- Two of these grip the upright neck tube of a robot's head, one at the tube's foot and one 175 mm higher. The tube must come out for transport.
- Datum: tube axis on the deck face that the part sits on; x sideways, y front to back.
- Tube: 40 mm aluminium, 3 mm wall.
- Deck: 2 mm sheet with 5.5 mm holes at (-26, ±20).
- Room: 70 mm to each side of the axis, 40 mm to the front. There the upper deck's flange stands in the way; a screw and its key pass only through an 11 mm hole in it, at x = 29 and 14 mm from the deck face.
- Tools reach it only from the front.
- Worst load, at the upper one: 210 N level, when a guest pushes the head. A push 200 mm to one side of the head's middle also twists the tube with 12 N m, shared by the two. The deck carries the weight.
- Dry, indoors; 80 a year.

A slit block grips the tube all round and lets go with one screw, without marking it as a set screw would. I mill it from 6061-T6: bore and outline first, then the slit and the screw's hole from the side.

The bore is 40.1 mm, so the tube slides in freely and the jaws need to close very little. A 4 mm slit opens toward one side. An M5 pinch screw crosses it 29 mm from the axis and is driven from the front.

At 3 kN of screw force, friction of 0.15 holds about 2 × 3,000 × 0.15 × 0.02 = 18 N m, against the 6 N m for each clamp.

The block is 72 x 56 mm and 20 mm thick, which leaves about 8 mm of metal beside the bore. The deck's two screws enter M5 threads on the side away from the slit, so they don't hinder the jaws. Chamfers at both ends of the bore guide the tube in.

The part in CadQuery (millimetres):

```python
"""Neck clamp."""

import cadquery as cq

NECK_D = 40
CLAMP_BACK, CLAMP_NOSE, CLAMP_W, CLAMP_T, CLAMP_SLIT = 34, 38, 56, 20, 4
CLAMP_HOLES, PINCH_X, PINCH_Z = [(-26, -20), (-26, 20)], 29, 14
CLEAR = {3: 3.4, 4: 4.5, 5: 5.5, 6: 6.6, 8: 9}


def pierce(plane, points, diameter, depth):
    """Holes from a plane along its z."""
    return plane.pushPoints(points).circle(diameter / 2).extrude(depth)


CLAMP_BORE = NECK_D + 0.1

clamp = (
    cq.Workplane("XY")
    .center((CLAMP_NOSE - CLAMP_BACK) / 2, 0)
    .rect(CLAMP_NOSE + CLAMP_BACK, CLAMP_W)
    .extrude(CLAMP_T)
    .edges("|Z")
    .fillet(3)
    .faces(">Z")
    .workplane(origin=(0, 0, CLAMP_T))
    .hole(CLAMP_BORE)
    .edges(cq.selectors.RadiusNthSelector(-1))
    .chamfer(0.5)
)
clamp = (
    clamp.cut(cq.Workplane("XY").box(CLAMP_NOSE, CLAMP_SLIT, CLAMP_T, centered=(False, True, False)))
    .cut(pierce(cq.Workplane("XY"), CLAMP_HOLES, 5, CLAMP_T))  # M5
    .cut(pierce(cq.Workplane("XZ"), [(PINCH_X, PINCH_Z)], CLEAR[5], CLAMP_W))
    .cut(pierce(cq.Workplane("XZ", origin=(0, CLAMP_W, 0)), [(PINCH_X, PINCH_Z)], 5, CLAMP_W))  # M5
)

result = clamp
```
